An electric bolt lock and a door switch have to hang out over the top of a refrigerator's door, ahead of the cabinet, and this part carries both. The datum is the roof's top face at the middle of its front edge, with x to the right and y to the back. M4 threads in the roof are at x = −290, −220 and 0, y = 10 mm. The lock's body covers x = −306 to −245, y = −54 to −10, with M4 screws from below at x = −298 and −255, y = −20, and its 9 mm bolt drops at (−287, −40) into the door, whose top is 10 mm below the roof; the bolt's tip ends 23 mm below. The 6 mm switch stands at (0, −40). A pull of 60 N on the locked door's handle puts 66 N on the bolt, forward. Room to lower it in ends at x = −308, at the fascia's edge at y = −60 and at a cable conduit at y = 53. It stays dry, in room air, and 2,000 are made a year.

Lock and switch both work on the door's top edge, so one flat plate places them together and screws to the roof at three points.

The bolt is loaded midway along its 13 mm in the door, 17.5 mm below the plate's middle. That bends the plate with 66 N × 17.5 mm = 1.2 N m. If only 60 mm of its width helps, 2 mm sheet sees 1,200 / 40 mm³ = 30 MPa. A 0.6 mm sheet would see about 320 MPa and could bend for good.

The plate is 327 × 106 mm. It reaches 56 mm forward, under the whole lock and 4 mm short of the fascia, and 50 mm back over the roof, 3 mm short of the conduit. The bolt's hole is 10 mm, so the bolt slides free of the plate, and the switch's is 6.2 mm.

With no folds, it is simply laser cut. Galvanised sheet needs no further coating in this dry place.

The part in OpenSCAD (millimetres):

```openscad
// Lock ledge. x and y are the brief's; z counts from the floor, so the roof's top face is at z = ROOF.

$fn = 96;

ROOF = 1855;
CLEAR = 5;
BOLT = [-287, -40];
BOLT_D = 9;
SWITCH = [0, -40];
LEDGE_T = 2;
LEDGE_SCREWS = [for (x = [-290, -220, 0]) [x, 10]];
LOCK_SCREWS = [for (x = [-298, -255]) [x, -20]];
eps = 0.1;

module block(x0, x1, y0, y1, z0, z1) {
    translate([x0, y0, z0])
        cube([x1 - x0, y1 - y0, z1 - z0]);
}

module holes(places, d) {
    for (at = places)
        translate([at.x, at.y, ROOF - eps])
            cylinder(d = d, h = LEDGE_T + 2 * eps);
}

difference() {
    block(-307, 20, -56, 50, ROOF, ROOF + LEDGE_T);
    holes(concat(LEDGE_SCREWS, LOCK_SCREWS), CLEAR);
    holes([BOLT], BOLT_D + 1);
    holes([SWITCH], 6.2);
}
```
